Between two banks of drawers stands an upright that carries the slides of both. Its foot is on the bottom frame and it is 800 mm tall. Slide faces are 42 mm apart. We use 16,000 a year, in a front and a rear row.

Heights are from the foot, depths from the front face. M4 slide screws enter both sides at depth 16 mm, at 54.5, 112.5, 256, 405, 554 and 703 mm. An open drawer, its own weight included, puts 510 N down on a front screw and 230 N up on a rear one.

Some in the front row also guide a lock bar, 36 mm wide and 4 mm thick, at depth 20 to 24 mm. It enters from behind, raised, then drops 18 mm to lock. Its fingers, 18 mm high, reach out on one side or both; raised, their undersides are at 168.5, 321, 470, 619 and 768 mm. A locked drawer pulls one forward with 300 N. The bar must not fall out backwards.

A channel gives two slide faces and a hollow for the bar in one piece. I fold it from 2.5 mm DC01, 42 mm wide and 34 mm deep. Inside it is 37 mm, so the 36 mm bar has 0.5 mm a side.

2.5 mm is thin for an M4 thread, so each slide hole is drawn into a collar, 4.3 mm long in all.

Each finger gets an L-shaped gate in the flange. The upper part is open to the rear, so a raised finger can enter. The leg below is 5 mm wide and backs the 4 mm finger both ways once it drops, with 2 mm spare at the bottom. The 300 N therefore goes into the flange. Two M4 threads in one flange take screws that pass behind the bar and keep it in.

At 16,000 a year, one die notches, collars, taps and shears the blank from coil, and a brake folds it. All copies have the gates, which saves a second die for the rear row.

The model, in FreeCAD:

```python
"""Slide carrier. Each flange carries the slides of one bank; one die makes them all, so each has the gates and threads for a lock bar."""

import FreeCAD as App
import Part
from FreeCAD import Vector

TUBE_FACE = 40
TUBE_DEPTH = 60
BAY_H = 800
SLIDE_Y = 20
CABINET_HOLES = [56, 408]
M4 = 4
CARRIER_T, CARRIER_D, CARRIER_PROUD = 2.5, 34, 1
CARRIER_W = TUBE_FACE + 2 * CARRIER_PROUD
CARRIER_HOLE = SLIDE_Y + CABINET_HOLES[0] - TUBE_DEPTH
COLLAR_H, PILOT_D = 1.8, 8  # tapped collars give M4 one diameter of thread; the die's pilot hole
ROWS, ROW_PITCH, GAP = 4, 149, 2.5
SHALLOW_H = 110
DEEP_H = 159
BOX_RISE = 20  # the floor above the front's lower edge
SHALLOW_SLIDES, DEEP_SLIDES = [32], [32, 90]  # above the drawer floor; the deep drawers have two slides a side
TALL_Z = TUBE_FACE + GAP
SHORT_Z = [TUBE_FACE + BAY_H - (i + 1) * ROW_PITCH for i in range(ROWS)]
SLIDE_Z = [z + BOX_RISE + s for z in SHORT_Z for s in SHALLOW_SLIDES] + [TALL_Z + BOX_RISE + s for s in DEEP_SLIDES]
THROW = 9
STROKE = 2 * THROW
BAR_T = 4
BAR_Y = 80
BAR_PLAY = 0.5
OVERRUN = 2  # room past each end of a finger's travel
FINGER_H = 18
FINGER_UP = 14
GUIDE_Y, GUIDE_Z = BAR_Y + BAR_T + BAR_PLAY + M4 / 2, [250, 700]  # two screws from the bay pass behind the bar
CATCH_DROP = 27
CATCH_Z = [z + BOX_RISE + SHALLOW_H - CATCH_DROP for z in SHORT_Z] + [TALL_Z + BOX_RISE + DEEP_H - CATCH_DROP]
FINGER_Z = [z + FINGER_UP for z in CATCH_Z]
GATE_Y, GATE_W, GATE_LEAD, GATE_R = BAR_Y - BAR_PLAY - TUBE_DEPTH, BAR_T + 2 * BAR_PLAY, 3, CARRIER_T / 2
GATE = [(GATE_Y, FINGER_H + OVERRUN), (GATE_Y, -STROKE - OVERRUN), (GATE_Y + GATE_W, -STROKE - OVERRUN),
        (GATE_Y + GATE_W, -OVERRUN - GATE_LEAD), (GATE_Y + GATE_W + GATE_LEAD, -OVERRUN)]


def rounded_box(width, height, length, y, radius):
    """Upright box with its back at y and the two upright edges there rounded."""
    box = Part.makeBox(width, height, length, Vector(-width / 2, y, 0))
    edges = [e for e in box.Edges
             if e.BoundBox.ZLength > length / 2 and e.BoundBox.Center.y < y + height / 2]
    return box.makeFillet(radius, edges)


def channel(width, height, t, length):
    """Upright folded U with these outside sizes, its back at y = 0; the inside radius is one thickness."""
    outside = rounded_box(width, height, length, 0, 2 * t)
    inside = rounded_box(width - 2 * t, height, length, t, t)
    return outside.cut(inside)


def make_end_carrier(width=TUBE_FACE):
    """Upright channel, web at y = 0 and toes to the back; at an end of the frame it is narrower, to clear the end panel."""
    holes = [(CARRIER_HOLE, z - TUBE_FACE) for z in SLIDE_Z]
    collars = [
        Part.makeCylinder((M4 + CARRIER_T) / 2, CARRIER_T + COLLAR_H, Vector(side * width / 2, y, z), Vector(-side, 0, 0))
        for side in (-1, 1)
        for y, z in holes
    ]
    threads = [Part.makeCylinder(M4 / 2, 2 * width, Vector(-width, y, z), Vector(1, 0, 0)) for y, z in holes]
    pilot = Part.makeCylinder(PILOT_D / 2, CARRIER_T, Vector(0, 0, BAY_H / 2), Vector(0, 1, 0))
    body = channel(width, CARRIER_D, CARRIER_T, BAY_H).multiFuse(collars).removeSplitter()
    return body.cut(threads + [pilot])


outline = GATE + [(2 * CARRIER_D, GATE[-1][1]), (2 * CARRIER_D, GATE[0][1])]
wire = Part.makePolygon([Vector(-CARRIER_W, y, z) for y, z in outline + outline[:1]])
gate = Part.Face(wire).extrude(Vector(2 * CARRIER_W, 0, 0))
gate = gate.makeFillet(GATE_R, [e for e in gate.Edges if e.BoundBox.XLength > CARRIER_W])

carrier = make_end_carrier(CARRIER_W)
for z in FINGER_Z:
    carrier = carrier.cut(gate.translated(Vector(0, 0, z - TUBE_FACE)))
guides = [
    Part.makeCylinder(M4 / 2, CARRIER_W, Vector(0, GUIDE_Y - TUBE_DEPTH, z - TUBE_FACE), Vector(-1, 0, 0))
    for z in GUIDE_Z
]

result = carrier.cut(guides).removeSplitter()
Part.show(result)
```
